This arm carries one motor pod of a pocket quadcopter, folds it into the body's side and hides its two 0.7 mm leads. From the post's axis, x runs along the arm, y toward the body when folded, z up from the table. The body's post tapers from 4.1 to 3.9 mm above a shoulder at z 3.6; a rib above limits the root to z 11.6. The pod, 9.8 mm across, stands at x 26.2, y 2.6 and tips outward 90° on 2.1 mm trunnions, 11.2 mm over their ends, at x 25.2, z 8.7. Cams of 4 mm radius beside them have a notch for each position. A sprung 45° tooth on the body meets the root at 239° when open and 104° when folded. Folded room spans y -4.3 to 11, z 1.5 to 14.2. A wall stops the open arm at y -3.7, x 1.3 to 3.3, against 10 N sideways at the motor. Yearly need: 100,000.

Two hinges and a lead channel have to fit one small piece, so it is moulded in ABS, with two side slides and one from the head's end. The beam is 7.4 mm wide and 6.1 mm deep, with 1.25 mm side walls under a 1 mm roof. It is open below, where the leads are laid in and a screwed cover closes it. A window in the root lets them pass round the post.

The head widens to 12.6 mm, and its two cheeks hold the trunnions in 2.2 mm holes. The pod slides in from the tip along ramps that spread each cheek by 0.35 mm. That direction is square to thrust and landing loads, so neither pulls the pod straight out. But the pod's foot stands 4.8 mm outside the hinge, so a landing also leans the pod on the hood, up to 5.2 mm above the hinge, and the hood pushes it toward the tip with 4.8 / 5.2 = 0.92 of the landing force. The 0.35 mm steps behind the ramps have to hold that.

A slot under each cheek frees a spring finger 1.2 mm thick, whose tooth drops into the cam's notches. A hood wraps the upright pod and is its stop. The root has two notches 0.3 mm deep, 135° apart, for the body's tooth. The outer side runs straight from root to head, so it lies flat against the stop.

The model, in CadQuery:

```python
"""Front right arm."""

from math import cos, radians, sin, sqrt
import cadquery as cq

DRAFT = 0.6  # degrees, on walls along the pull
SHUT_OFF = 4  # degrees, where the two halves of a mould meet on a slope
WALL = 1.0
PLAY = 0.15  # each side of a moulded piece that moves or drops in
TOP = 15.5
SWEEP_FRONT = 41
STOWED = 94  # folded, from square to the body
POST_D = 4.1
ROOT_BOSS_D = 3.9
ARM_BORE_LOW, ARM_BORE_TOP = POST_D + 0.1, ROOT_BOSS_D + 0.1  # below and above the leads' window
DETENT_AT, DETENT_LIFT = 198, 0.3  # where the finger bears on the hub; the notches' depth
NOTCH_EASE = 30  # degrees; the folded notch is so much flatter on the flank that the tooth climbs, which would else wedge the finger
POD_PRELOAD = 0.35
TOOTH_R, TOOTH_HALF, TOOTH_L = 0.4, 0.85, 2.1
ARM_HALF, ARM_LOW, ARM_TOP, ARM_EDGE_R, ARM_WALL = 3.7, 3.7, 9.8, 1.2, 1.25
COLLARS = [(6.6, 10.25), (6, 11.5)]  # diameter, top
FLARE_FROM, FLARE_TO = 11, 15.6
SCOOP_FROM, SCOOP_TO = 14, 19.6
HEAD_HALF, HEAD_TOP, HEAD_R = 6.3, 13.9, 3.8
POD_U, POD_V = 26.2, HEAD_HALF - ARM_HALF  # the motor's axis
HINGE_U, HINGE_Z, HINGE_PLAY = 25.2, 8.7, 0.05
CHEEK_R, CHEEK_HEEL, CHEEK_TOP = 3.4, 1.3, 11.8
CHEEK_IN = HEAD_HALF - ARM_WALL
HOOD_END = 24.1
SLOT_ROOT, SLOT_WIDE, SLOT_NARROW, SLOT_Z = 17.4, 2.1, 0.9, 6.2
POD_FINGER_T = 1.2  # under the wide part of the slot
FINGER_PAD = (19.2, 22.4, 0.35)  # on the outer finger: from, to, proud
CHANNEL_FROM, CHANNEL_TO = 3, 15.6  # the wire cover's length
HAUNCH, HAUNCH_END = 0.7, 20.4  # the walls are thicker at the fingers' roots
LEDGE = (24.25, 26.3, 4.6, 4.3)  # from, to, top, inner edge from the pod's axis
SNAP_CATCH, SNAP_MOUTH = 0.35, 0.25  # a trunnion spreads its cheek so far at the end of its ramp, and at the mouth
WINDOW = (3.3, -1.5, 5.9, 8.5)  # the leads' way round the post: end, back, sill, head
ARM_SCREW = (12, -0.4)
WIRE_COVER_T = 1
POD_D = 9.8
TRUNNION_D = 2.1
TRUNNION_OUT = 5.6
TRUNNION_BOSS = 1.7
CAM_R = 4
BOSS_D = 3.1
SCREW_PILOT = 1.1


def turn(angle):
    return cq.Location((0, 0, 0), (0, 0, 1), angle)


def detent_tooth():
    """Tooth and notch of every detent: flanks of 45 degrees, the tip on the origin and pointing to -x."""
    apex = -TOOTH_R * (sqrt(2) - 1)
    return (
        cq.Sketch()
        .polygon([(apex, 0), (apex + TOOTH_HALF, -TOOTH_HALF), (TOOTH_L, -TOOTH_HALF), (TOOTH_L, TOOTH_HALF), (apex + TOOTH_HALF, TOOTH_HALF), (apex, 0)])
        .vertices("<X")
        .fillet(TOOTH_R)
        .reset()
    )


def root_notch_at(angle):
    """A notch of an arm's hub, turned so that it lies square to the finger that drops into it."""
    return turn(angle) * cq.Location((ARM_HALF - DETENT_LIFT, 0, 0)) * turn(180 - DETENT_AT)


def arm_plan(inset=0.0):
    """The arm from above: a straight outer side, and an inner one that flares out to the head."""
    half, inner, shift, far = ARM_HALF - inset, POD_V + HEAD_HALF - inset, 0.45 * inset, POD_U + HEAD_HALF
    start = CHANNEL_FROM + inset - ARM_WALL if inset else 0
    outline = cq.Workplane("XY").polyline(
        [(start, -half), (far, -half), (far, inner), (FLARE_TO + shift, inner), (FLARE_FROM + shift, half), (start, half)]
    )
    if not inset:
        outline = outline.threePointArc((-half, 0), (0, -half))
    return (
        cq.Sketch()
        .face(outline.close().val())
        .vertices(cq.selectors.NearestToPointSelector((FLARE_FROM + shift, half, 0)))
        .fillet(5 + inset)
        .reset()
        .vertices(cq.selectors.NearestToPointSelector((FLARE_TO + shift, inner, 0)))
        .fillet(3 - inset)
        .reset()
    )


def above_scoop(inset=0.0):
    """All that lies above the beam and the hollow ramp up to the head."""
    low, high = (SCOOP_FROM + 0.2 * inset, ARM_TOP - inset), (SCOOP_TO + 1.2 * inset, HEAD_TOP - 0.5 * inset)
    return (
        cq.Workplane("XZ", origin=(0, 2 * HEAD_HALF, 0))
        .moveTo(*high)
        .lineTo(high[0] + 1, TOP + 1)
        .lineTo(-2 * ARM_HALF, TOP + 1)
        .lineTo(-2 * ARM_HALF, low[1])
        .lineTo(*low)
        .tangentArcPoint(high, relative=False)
        .close()
        .extrude(4 * HEAD_HALF)
    )


def beyond_cheeks():
    """All that lies beyond the rounded ends of the cheeks."""
    far = POD_U + 2 * HEAD_HALF
    return (
        cq.Workplane("XZ", origin=(0, 2 * HEAD_HALF, 0))
        .moveTo(HINGE_U + CHEEK_R, HINGE_Z)
        .lineTo(HINGE_U + CHEEK_R - 0.3, SLOT_Z - 0.9)
        .lineTo(HINGE_U + CHEEK_HEEL, ARM_LOW)
        .lineTo(far, ARM_LOW)
        .lineTo(far, TOP)
        .lineTo(HOOD_END - CHEEK_R, TOP)
        .lineTo(HOOD_END - 0.5, CHEEK_TOP)
        .lineTo(HINGE_U + 0.3, CHEEK_TOP)
        .radiusArc((HINGE_U + CHEEK_R, HINGE_Z), CHEEK_R - 0.2)
        .close()
        .extrude(4 * HEAD_HALF)
    )


def slot_profile(y):
    """The slot that frees the spring finger under each cheek, and the trunnion's hole."""
    waist = HINGE_U - 1.5
    low, high = (SLOT_ROOT, ARM_LOW + POD_FINGER_T), (SLOT_ROOT, ARM_LOW + POD_FINGER_T + SLOT_WIDE)
    return (
        cq.Workplane("XZ", origin=(0, y, 0))
        .moveTo(*low)
        .lineTo(HAUNCH_END, low[1])
        .lineTo(waist, SLOT_Z - SLOT_NARROW / 2)
        .lineTo(POD_U + 4, SLOT_Z - SLOT_NARROW / 2)
        .lineTo(POD_U + 4, SLOT_Z + SLOT_NARROW / 2)
        .lineTo(waist, SLOT_Z + SLOT_NARROW / 2)
        .lineTo(HAUNCH_END, high[1])
        .lineTo(*high)
        .threePointArc((SLOT_ROOT - SLOT_WIDE / 2, low[1] + SLOT_WIDE / 2), low)
        .close()
        .moveTo(HINGE_U, HINGE_Z)
        .circle(TRUNNION_D / 2 + HINGE_PLAY)
    )


def trunnion_ramps():
    """A groove inside each cheek, from its tip to the hole. The pod slides in along them, square to thrust and landing loads, and clicks behind their ends."""
    sections = [
        cq.Workplane("YZ", origin=(u, POD_V, HINGE_Z)).rect(2 * (TRUNNION_OUT - spread), TRUNNION_D + 2 * play).val()
        for u, spread, play in ((HINGE_U, SNAP_CATCH, HINGE_PLAY / 2), (HINGE_U + TRUNNION_D / 2, SNAP_CATCH, HINGE_PLAY), (HINGE_U + CHEEK_R + 0.1, SNAP_MOUTH, PLAY))
    ]
    return cq.Workplane(obj=cq.Solid.makeLoft(sections, True))


def beyond_hood_end():
    plane = cq.Plane(origin=(HOOD_END, 0, ARM_LOW), xDir=(0, 1, 0), normal=(cos(radians(SHUT_OFF)), 0, sin(radians(SHUT_OFF))))
    return cq.Workplane(plane).rect(60, 60).extrude(40)


def arm_skin():
    barrel = (
        cq.Workplane("XY", origin=(0, POD_V, 0))
        .box(4 * POD_U, 2 * HEAD_HALF + 0.1, HEAD_TOP, centered=(True, True, False))
        .edges("|X and >Z")
        .fillet(HEAD_R)
    )
    skin = (
        cq.Workplane("XY", origin=(0, 0, ARM_LOW))
        .placeSketch(arm_plan())
        .extrude(HEAD_TOP - ARM_LOW + 0.1, taper=DRAFT)
        .intersect(barrel)
        .cut(above_scoop())
    )
    # the rim of the beam's top and of the ramp, without the line where they meet
    skin = (
        skin.faces()
        .filter(lambda f: f.Center().x < SCOOP_TO and f.Center().z > ARM_TOP - 0.01 and abs(f.normalAt().y) < 0.001 and f.normalAt().z > 0.3)
        .edges()
        .filter(lambda e: abs(e.Center().x - SCOOP_FROM) > 0.01)
        .fillet(ARM_EDGE_R)
    )
    skin = skin.cut(beyond_cheeks())
    for d, top in COLLARS:
        collar = (
            cq.Workplane("XY", origin=(0, 0, ARM_TOP - 1))
            .circle(d / 2)
            .extrude(top - ARM_TOP + 1)
            .faces(">Z")
            .edges()
            .fillet((top - ARM_TOP) / 4 + 0.1)
        )
        skin = skin.union(collar)
    return skin


def arm_room():
    """The wire channel, open below, and the vault in which the pod's base swings. Its shoulders stop the lying pod."""
    vault = (
        cq.Workplane("XY", origin=(0, POD_V, 0))
        .box(2 * POD_U, 2 * HEAD_HALF, HINGE_Z + TRUNNION_BOSS + 0.02, centered=(False, True, False))
        .union(
            cq.Workplane("YZ", origin=(0, POD_V, HINGE_Z - (POD_U - HINGE_U)))
            .circle(POD_D / 2 + PLAY)
            .extrude(2 * POD_U)
        )
    )
    length = HAUNCH_END + 0.4 - CHANNEL_TO
    haunches = (
        cq.Sketch()
        .push([(CHANNEL_TO + PLAY + length / 2, POD_V + side * (CHEEK_IN - HAUNCH + 1)) for side in (-1, 1)])
        .rect(length, 2)
        .reset()
        .vertices()
        .fillet(0.5)
        .reset()
    )
    return (
        cq.Workplane("XY", origin=(0, 0, ARM_LOW))
        .placeSketch(arm_plan(ARM_WALL if ARM_WALL == WALL else ARM_WALL))
        .extrude(HEAD_TOP - ARM_LOW, taper=DRAFT)
        .intersect(vault)
        .cut(above_scoop(WALL))
        .cut(beyond_hood_end())
        .cut(cq.Workplane("XY", origin=(0, 0, ARM_LOW)).placeSketch(haunches).extrude(HEAD_TOP, taper=-DRAFT))
    )


def arm_side_cores():
    """Slots and trunnion holes from either side; from the inner side also the leads' window round the post."""
    reach, inside = 3 * HEAD_HALF, CHEEK_IN - HAUNCH - 0.1
    outer = slot_profile(POD_V - inside).extrude(reach)
    inner = slot_profile(POD_V + inside).extrude(-reach)
    end, back, sill, head = WINDOW
    width = 2 * ARM_HALF + 1
    window = (
        cq.Workplane(cq.Plane(origin=(0, back, 0), xDir=(0, 0, 1), normal=(0, 1, 0)))
        .moveTo((sill + head) / 2, end - 0.1 - width / 2)
        .rect(head - sill - 0.2, width)
        .extrude(reach, taper=-DRAFT)
    )
    return outer, inner, window


def plain_arm():
    """An arm before the notches of its root detent."""
    ledge_from, ledge_to, ledge_top, ledge_in = LEDGE
    fork = (  # between the cheeks, open to the top
        cq.Workplane("XY", origin=(POD_U, POD_V, ARM_LOW))
        .rect(2 * HEAD_HALF, 2 * CHEEK_IN)
        .extrude(HEAD_TOP, taper=-DRAFT)
        .intersect(beyond_hood_end())
        # the hood wraps the upright pod, and is its stop
        .union(cq.Workplane("XY", origin=(POD_U, POD_V, HINGE_Z)).circle(POD_D / 2 + 0.03).extrude(HEAD_TOP))
    )
    arm = arm_skin().cut(arm_room()).cut(fork).cut(trunnion_ramps())

    pad_from, pad_to, proud = FINGER_PAD
    pad = (
        cq.Workplane("XY", origin=(pad_from, -ARM_HALF, ARM_LOW))
        .box(pad_to - pad_from, 2 * proud, POD_FINGER_T + SLOT_WIDE / 2, centered=(False, True, False))
        .edges("|Z")
        .fillet(0.2)
    )
    arm = arm.union(pad)

    ledge = (
        cq.Sketch()
        .push([cq.Location((HINGE_U, HINGE_Z - CAM_R + DETENT_LIFT + POD_PRELOAD, 0), (0, 0, 1), -90)])
        .face(detent_tooth())
        .reset()
        .push([(HINGE_U, ARM_LOW + TOOTH_L / 2)])
        .rect(TOOTH_L, TOOTH_L, mode="i")
        .reset()
        .push([((ledge_from + ledge_to) / 2, (ARM_LOW + ledge_top) / 2)])
        .rect(ledge_to - ledge_from, ledge_top - ARM_LOW)
        .reset()
        .clean()
    )
    ledge_length = CHEEK_IN + 0.2 - ledge_in
    for side in (-1, 1):  # a ledge with a tooth on each spring finger
        middle = POD_V + side * (ledge_in + CHEEK_IN + 0.2) / 2
        arm = arm.union(cq.Workplane("XZ", origin=(0, middle + ledge_length / 2, 0)).placeSketch(ledge).extrude(ledge_length))

    boss_height = ARM_TOP - WALL / 2 - ARM_LOW - WIRE_COVER_T
    rib = ARM_HALF - ARM_WALL / 2 + ARM_SCREW[1]
    boss = (  # the wire cover's boss
        cq.Workplane("XY", origin=(*ARM_SCREW, ARM_LOW + WIRE_COVER_T))
        .circle(BOSS_D / 2 - 0.1)
        .extrude(boss_height, taper=-DRAFT)
        .moveTo(0, -rib / 2)
        .rect(WALL, rib)
        .extrude(boss_height, taper=-DRAFT)
    )
    arm = (
        arm.union(boss)
        .cut(cq.Workplane("XY", origin=(*ARM_SCREW, ARM_LOW)).circle(SCREW_PILOT / 2).extrude(ARM_TOP - WALL - ARM_LOW))
        .cut(cq.Workplane("XY").circle(ARM_BORE_TOP / 2).extrude(TOP))
        .cut(cq.Workplane("XY").circle(ARM_BORE_LOW / 2).extrude(WINDOW[3] - 0.2))
    )
    for core in arm_side_cores():
        arm = arm.cut(core)
    return arm


def arm_for(sweep):
    folded_notch = root_notch_at(DETENT_AT - STOWED)
    eased_flank = folded_notch * cq.Location((TOOTH_R, 0, 0)) * turn(NOTCH_EASE) * cq.Location((-TOOTH_R, 0, 0))
    notches = (  # the finger's tooth drops in here, open and folded
        cq.Sketch()
        .push([root_notch_at(DETENT_AT + sweep), folded_notch, eased_flank])
        .face(detent_tooth())
        .reset()
        .clean()
    )
    return plain_arm().cut(
        cq.Workplane("XY", origin=(0, 0, ARM_LOW)).placeSketch(notches).extrude(ARM_TOP - ARM_LOW, taper=-DRAFT)
    )


result = arm_for(SWEEP_FRONT)
```
